Each of the drone's six arms needs a member between its coupling and its motor pod. Take the coupling's flange as zero. A round seat of 48.0 mm, 28 mm long, stands out from it. The pod's shoulder lies at 311 mm, with a 48.0 mm seat reaching 30 mm back towards the coupling. Both are to be bonded with 0.2 mm of glue all round, and each has a 3.1 mm hole on its underside, 20 mm from its shoulder. The rotor lifts up to 96 N at 383 mm. Three leads lie inside in loose turns, about 35 mm across. A collar with a 50.6 mm bore must slide along the outside before the pod goes on. The arm flies in rain and gets knocked in vans. Yearly need: 900.

Seats of 48.0 mm with 0.2 mm of glue ask for a 48.4 mm bore, and the collar allows less than 50.6 mm outside. A 50 mm tube with a 0.8 mm wall fits between them and leaves room for paint.

Its section modulus is 1,500 mm³. At the flange the moment is 96 N × 383 mm = 37 N m, so the stress is 25 MPa. Even tripled at the edge of a rivet hole it stays near 70 MPa, far below the yield of 6061-T6. The motor end rises about 0.7 mm at full thrust.

Aluminium tube needs only sawing to 311 mm, drilling and painting. It also takes a rivet without splitting. One 3.1 mm hole lies 20 mm from each end, both on the same underside line. The rivets set the motor upright and back up the glue.

CAD program (CadQuery, mm):

```python
"""Arm tube. It runs along z from the coupling's flange at z = 0; +x is its underside."""

import cadquery as cq

MOTOR_R = 775
ARM_D = 50
STUB_END = 381
HEAD_L = 7
JOINT_X = STUB_END + HEAD_L
FLANGE_T = 4
TUBE_WALL = 0.8
RIVET_HOLE = 3.1
RIVET_IN = 20
POD_NECK = 72
TUBE_FROM, TUBE_TO = JOINT_X + FLANGE_T, MOTOR_R - POD_NECK


def tube(d, wall, start, end):
    return (
        cq.Workplane("XY")
        .workplane(offset=start)
        .circle(d / 2)
        .circle(d / 2 - wall)
        .extrude(end - start)
    )


TUBE_RIVETS = [(0, z) for z in (RIVET_IN, TUBE_TO - TUBE_FROM - RIVET_IN)]

rivet_holes = (
    cq.Workplane("YZ")
    .pushPoints(TUBE_RIVETS)
    .circle(RIVET_HOLE / 2)
    .extrude(ARM_D)
)

result = tube(ARM_D, TUBE_WALL, 0, TUBE_TO - TUBE_FROM).cut(rivet_holes)
```
